- Carries a rubber tyre on the drive shaft of a small indoor robot car; two per car, 8,000 a year.
- Datum: the wheel's mid-plane on its axis, outward positive.
- Shaft: 5.4 mm with flats 3.7 mm apart, end face at -8.5 mm, bearing shoulder at -16.7 mm. Its end has a 1.6 mm pilot hole, 6.2 mm deep, for a 2 x 7 mm tapping screw with a 3.8 mm head.
- A moulding stub, 0.8 mm across and under 0.6 mm high, may stand on the shaft's end, on the centre line parallel to the flats.
- Tyre: 66 mm outside, 26 mm wide. Its two beads have a 48.4 mm free bore and their outer faces lie at ±11 mm; outside them its lips have a 52.1 mm bore.
- Loads: 80 N mm at motor stall, 2 N of weight, and bumps.
- A pupil must be able to fit and remove the wheel by hand with a screwdriver.

The torque is small, but the wheel must push on by hand and stay on. I mould it in ABS with walls of about 1.5 mm; round the screw's well the boss is 2.3 mm thick, and its outer end thins to 0.9 mm.

- **Socket.** It is 8 mm deep and 0.02 mm tight on the flats. At stall the loaded halves of the flats see 2 to 3 MPa on average. The boss stops 0.2 mm short of the bearing shoulder.
- **Seat.** The shaft's end rests on a 1.5 mm floor. A groove 1.7 mm wide and 0.6 mm deep crosses it, so the stub stands free whichever way round the wheel goes on. The screw sits in a 4.2 mm well and reaches 5.5 mm into the 6.2 mm pilot.
- **Tyre seat.** The drum is 49.4 mm across, so the beads stretch 2 %. Flanges of 52 mm hold them at the sides. This groove needs slides in the mould.
- **Spokes.** Five spokes, hollow from behind, keep the wall even and avoid sink marks. Inside corners at rim, dish and boss have a 0.75 mm radius, half the wall. Where the spokes' backs meet the rim, at the mould's parting, the corner stays sharp.

The part in CadQuery (millimetres):

```python
"""Wheel hub."""

from math import atan2, cos, hypot, pi, radians, sin, tan
import cadquery as cq

DRAFT = 1
LEAN = tan(radians(DRAFT))
M2_CLEAR = 2.2
RIM_D, RIM_W, RIM_BORE, BEAD_D, FLANGE_T = 52, 25.6, 46.6, 49.4, 1.8
SPOKES, SPOKE_FACE, SPOKE_BACK, HUB_WALL = 5, 10, 4.4, 1.5
SPOKE_ROOT_R, SPOKE_TIP_W, DISH_D, CAP_D, BOSS_D = 11.3, 4.8, 13, 7, 8.4
HUB_FILLET, POCKET_CORNER = HUB_WALL / 2, 1  # inside corners of spokes, dish and boss
PARTING_STEP = 0.1  # in the rim's bore, where the mould's halves meet behind the spokes
GATE_RELIEF_W, GATE_RELIEF_DEPTH = 1.7, 0.6  # a groove across the socket's floor
HUB_GRIP = 0.02  # a hand pushes the wheel onto its shaft
TRACK = 145
MOTOR_X = 45.5
SHAFT_D, SHAFT_FLATS, SHAFT_L = 5.4, 3.7, 37  # TT gearmotor output shaft
SOCKET_DEPTH = 8
SCREW_WELL_D = 4.2


def polar(radius, angle):
    return radius * cos(angle), radius * sin(angle)


def flatted(diameter, flats):
    """A circle with two flats, square to y."""
    return cq.Sketch().circle(diameter / 2).rect(2 * diameter, flats, mode="i")


SOCKET_FLOOR = MOTOR_X + SHAFT_L / 2 - TRACK / 2
SOCKET_MOUTH = SOCKET_FLOOR - SOCKET_DEPTH
WELL_FLOOR = SOCKET_FLOOR + HUB_WALL
DISH_FLOOR = SPOKE_BACK + HUB_WALL
CAP_TOP = SPOKE_FACE - HUB_WALL

edge, bore, step = RIM_W / 2, RIM_BORE / 2, RIM_W / 2 - 0.8
waist = bore - (step + SPOKE_BACK) * LEAN

# each spoke is hollow from behind
mouth = (
    cq.Sketch()
    .polygon([(6, -3.6), (8.3, -5.2), (bore - 0.9, -1.2), (bore - 0.9, 1.2), (8.3, 5.2), (6, 3.6), (6, -3.6)])
    .circle(DISH_D / 2 + HUB_WALL - 0.3, mode="s")
    .vertices()
    .fillet(POCKET_CORNER)
)
pocket = (
    cq.Workplane("XY", origin=(0, 0, SPOKE_BACK))
    .placeSketch(mouth)
    .extrude(SPOKE_FACE - HUB_WALL - SPOKE_BACK, taper=2 * DRAFT)
    .faces(">Z")
    .edges()
    .fillet(HUB_FILLET)
)

tip_r = hypot(bore + 0.5, SPOKE_TIP_W / 2)
tip_angle = atan2(SPOKE_TIP_W / 2, bore + 0.5)
outline = []
for i in range(SPOKES):
    angle = 2 * pi * i / SPOKES
    outline += [
        polar(tip_r, angle - tip_angle),
        polar(tip_r, angle + tip_angle),
        polar(SPOKE_ROOT_R, angle + pi / SPOKES),
    ]
reach = SPOKE_ROOT_R + 1
star = (
    cq.Sketch()
    .polygon(outline + outline[:1])
    .vertices(cq.selectors.BoxSelector((-reach, -reach, -1), (reach, reach, 1)))
    .fillet(1.5)
)

half = [
    (BEAD_D / 2, edge - FLANGE_T),
    (RIM_D / 2, edge - FLANGE_T + 0.1),
    (RIM_D / 2, edge),
    (bore + 1.4, edge),
    (bore + 1.1, step),
    (bore, step),
]
rim_and_boss = (
    cq.Workplane("XZ")
    .polyline(half + [(waist, SPOKE_BACK), (waist + PARTING_STEP, SPOKE_BACK)] + [(r, -z) for r, z in reversed(half)])
    .close()
    .polyline([
        (0, SOCKET_MOUTH),
        (BOSS_D / 2, SOCKET_MOUTH),
        (BOSS_D / 2 + 0.4, SPOKE_BACK),
        (CAP_D / 2, DISH_FLOOR),
        (CAP_D / 2 - 0.3, CAP_TOP),
        (0, CAP_TOP),
    ])
    .close()
    .revolve(360, (0, 0, 0), (0, 1, 0))
    .rotate((0, 0, 0), (0, 0, 1), 180 / SPOKES)
)

dish = cq.Solid.makeCone(DISH_D / 2 - 0.5, DISH_D / 2, SPOKE_FACE - DISH_FLOOR, cq.Vector(0, 0, DISH_FLOOR))
hub = (
    cq.Workplane("XY", origin=(0, 0, SPOKE_BACK))
    .placeSketch(star)
    .extrude(SPOKE_FACE - SPOKE_BACK, taper=2 * DRAFT)
    .cut(cq.Workplane(obj=dish))
    .union(rim_and_boss)
)


def in_rim(e):
    """Where a spoke's sides and face meet the rim's bore."""
    c = e.Center()
    return (
        hypot(c.x, c.y) > bore - 1
        and c.z > SPOKE_BACK + 1
        and all(v.Z < SPOKE_FACE + 0.1 for v in e.Vertices())
    )


hub = hub.edges().filter(in_rim).fillet(HUB_FILLET)
hub = (
    hub.edges("%CIRCLE")
    .filter(lambda e: any(abs(2 * e.radius() - d) < 0.001 for d in (DISH_D - 1, CAP_D, BOSS_D + 0.8)))
    .fillet(HUB_FILLET)
)
for i in range(SPOKES):
    hub = hub.cut(pocket.rotate((0, 0, 0), (0, 0, 1), 360 / SPOKES * i))

socket = (
    cq.Workplane("XY", origin=(0, 0, SOCKET_MOUTH))
    .placeSketch(flatted(SHAFT_D - HUB_GRIP, SHAFT_FLATS - HUB_GRIP))
    .extrude(SOCKET_DEPTH)
)
hub = hub.cut(socket)
hub = hub.newObject(hub.faces("<Z").val().innerWires()[0].Edges()).chamfer(0.4)

# The gate's stub on the shaft's end stands free in this groove, whichever way the wheel goes on
gate_relief = (
    cq.Workplane("XY", origin=(0, 0, SOCKET_FLOOR))
    .placeSketch(flatted(SHAFT_D - HUB_GRIP, GATE_RELIEF_W))
    .extrude(GATE_RELIEF_DEPTH)
)
# the screw that keeps the wheel on sits in this well
well = cq.Solid.makeCone(SCREW_WELL_D / 2, SCREW_WELL_D / 2 + 0.2, CAP_TOP - WELL_FLOOR, cq.Vector(0, 0, WELL_FLOOR))
screw_hole = cq.Workplane("XY", origin=(0, 0, SOCKET_MOUTH)).circle(M2_CLEAR / 2).extrude(CAP_TOP - SOCKET_MOUTH)

result = hub.cut(gate_relief).cut(cq.Workplane(obj=well)).cut(screw_hole)
```
